- Stands a satellite antenna upright on a level arm tube of a drone.
- Datum: tube axis; x outward along it, z up.
- Tube: 40 mm outside, thin-walled, not to be drilled for this. It is bare from x = -50 to +12; beyond that a 46 mm barrel surrounds it.
- Antenna: 18 g, base 27 mm across, with an M6 thread 10 mm long below it and a thin nut 10 mm across flats. A 1.8 mm lead leaves the thread's end.
- The lead enters the tube through a bushed 6 mm hole in its side, at x = 4, y = -20, z = 0. The bush is glued in and stands 0.8 mm proud of the tube.
- Rotor wash, rain, sun, vibration.
- For repairs it must slide off the tube once the barrel has been taken away.
- 240 needed a year.

The tube may not be drilled, so the mount is a slit ring: 40.2 mm bore, 56 mm outside and 18 mm long, within the bare length. An M3 screw through a keel below closes the 2 mm slit. Undoing it isn't enough to take the mount off, for the lead's bush stands 0.8 mm proud of the tube and the ring has only 0.2 mm of play. The lead is drawn out of the bush first, and the slit is then wedged open until the bore is 0.8 mm wider across, which strains the ring, in PA12, by less than 1%.

On top stands a 30 mm post, wider than the antenna's base, with a 4 mm roof and a 6.2 mm hole for the thread. The post is hollow, 24 mm across, and its axis sits 15 mm outward. The hollow therefore opens downward beside the ring, and nut and lead go in from there. Its foot at z = 25 passes 2 mm over the barrel.

The lead must get from the top to the tube's side. A groove 6.4 mm wide and deep runs round inside the ring at x = 4, under a 1.5 mm outer wall that shelters it.

Hidden groove, hollow and overhang suit powder printing, with no tool for 240 a year.

The model, in CadQuery:

```python
"""RTK mount. A slit ring on the arm tube, with a post for the antenna; a groove inside the ring takes the lead round to the tube's side."""

import math
import cadquery as cq

CLEAR = {3: 3.4, 4: 4.5, 5: 5.5, 6: 6.6}
TUBE_D = 40
RTK_POST = 15
RTK_Z = 52
RTK_RING = 56
RTK_KEEL = -41
RTK_PINCH = -36
COAX_X, COAX_HOLE, COAX_GROOVE = 4, 6, 26.5

# The ring, with the keel under it and a rib on top, each blended into it by a radius.
end = cq.Workplane("YZ", origin=(-9, 0, 0))
rib_z = RTK_RING / 2 + 6
mount = (
    end.circle(RTK_RING / 2).extrude(18)
    .union(end.center(0, RTK_KEEL / 2).rect(12, -RTK_KEEL).extrude(18))
    .union(cq.Workplane("YZ", origin=(-9, 0, rib_z / 2)).rect(22, rib_z).extrude(18))
)
mount = (
    mount.edges("|X")
    .filter(lambda e: abs(math.hypot(e.Center().y, e.Center().z) - RTK_RING / 2) < 0.001 and abs(e.Center().z) > 1)
    .fillet(3)
)

# The post, the tube's bore, the slit and the pinch screw's hole.
post = cq.Workplane("XY", origin=(RTK_POST, 0, 25)).circle(15).extrude(RTK_Z - 25)
tube = cq.Workplane("YZ", origin=(-9, 0, 0)).circle((TUBE_D + 0.2) / 2).extrude(18)
slit = cq.Workplane("XY").box(18, 2, -RTK_KEEL).translate((0, 0, RTK_KEEL / 2))
pinch = cq.Workplane("XZ", origin=(0, 6, RTK_PINCH)).circle(CLEAR[3] / 2).extrude(12)
mount = mount.union(post).cut(tube).cut(slit).cut(pinch)

# The antenna's screw hole, and the hollow of the post under it.
mount = mount.cut(cq.Workplane("XY", origin=(RTK_POST, 0, RTK_Z)).circle(6.2 / 2).extrude(-4))
mount = mount.cut(cq.Workplane("XY", origin=(RTK_POST, 0, RTK_Z - 4)).circle(24 / 2).extrude(-(RTK_Z - 26)))

# The lead's groove, on one side of the ring only.
groove = (
    cq.Workplane("YZ", origin=(COAX_X, 0, 0))
    .circle(COAX_GROOVE)
    .extrude(COAX_HOLE / 2 + 0.2, both=True)
    .intersect(
        cq.Workplane("XY", origin=(COAX_X, 0, -COAX_HOLE))
        .box(2 * COAX_HOLE, RTK_RING, RTK_RING + COAX_HOLE, centered=(True, False, False))
        .translate((0, -RTK_RING, 0))
    )
)

result = mount.cut(groove)
```
